- Joins a round vacuum flange to the bracket that carries it. One part must suit both ends of the process tube.
- Datum: the tube's axis, with x = 0 where the flange's ports cross it.
- Flange: stainless 304, 42 in diameter, with ears out to a radius of 33.5 at x = -36 to -31 and a clamp from x = 38.
- Bracket: a level 2 mm sheet, 50 wide, 38 below the axis. M6 screws come up through slots at x = ±13, which let the flange shift along the tube.
- On one flange a 28 mm pump stub leaves toward the rear at x = 14.5, dipping by 12°. It is welded all round before this part is fitted.
- The vacuum wall must not be pierced.
- Load: 60 N by hand at the axis, any direction.
- 120 a year.

A round flange cannot be bolted to a flat bracket, so I weld a block between them. It is 304, the same as the flange, and milled from flat bar.

A shallow groove of 42 diameter, about 18 wide and 2 deep, seats the flange and centres it for welding. Below it 17 mm of metal remain. The two M6 threads are 10 deep and their drilled cores 13, so 4 mm stay closed under the flange.

The block is 46 long and 36 wide, and fits between ears and clamp. A sideways push of 60 N at 38 mm tips it over an 18 mm half width: 127 N, shared by two screws.

The pump stub's underside would pass within 1 mm of the block's top, with no room for its weld. So the rear corner is notched down to a foot 6 thick, with a 7 mm radius in the corner. The notch stays 3.5 mm from the nearest thread. The flange without a pump stub gets the same block.

CAD program (CadQuery, mm):

```python
"""Flange saddle."""

import cadquery as cq

CORE = {3: 2.5, 4: 3.3, 5: 4.2, 6: 5}
PED_TOP = 1040
BRACKET_H = 88
AXIS_Z = 1166
FLANGE_D = 42
SADDLE, SADDLE_TOP, SADDLE_SCREW, SADDLE_THREAD = (46, 36), -19, 13, 10
SADDLE_RELIEF, SADDLE_RELIEF_R = (-6, 6.5, -32), 7  # the inner corner of the notch under the pump stub's weld


def blind_threads(d, depth, at, z):
    """Tapped holes that enter a downward face at height z; the core runs on past the thread."""
    face = cq.Workplane("XY", origin=(0, 0, z)).pushPoints(at)
    thread = face.circle(d / 2).extrude(depth)
    core = face.circle(CORE[d] / 2).extrude(depth + 3 * (d - CORE[d]), combine=False)
    return thread.union(core)


SADDLE_Z = PED_TOP + BRACKET_H - AXIS_Z

saddle = cq.Workplane("XY", origin=(0, 0, SADDLE_Z)).rect(*SADDLE).extrude(SADDLE_TOP - SADDLE_Z)
saddle = saddle.cut(cq.Workplane("YZ").circle(FLANGE_D / 2).extrude(SADDLE[0], both=True))

x, y, floor = SADDLE_RELIEF
relief = (
    cq.Workplane("XY", origin=(x + SADDLE[0] / 2, y + SADDLE[1] / 2, floor))
    .rect(*SADDLE)
    .extrude(-floor)
    .edges("|Z")
    .fillet(SADDLE_RELIEF_R)
)
saddle = saddle.cut(relief)
saddle = saddle.cut(blind_threads(6, SADDLE_THREAD, [(-SADDLE_SCREW, 0), (SADDLE_SCREW, 0)], SADDLE_Z))

result = saddle
```
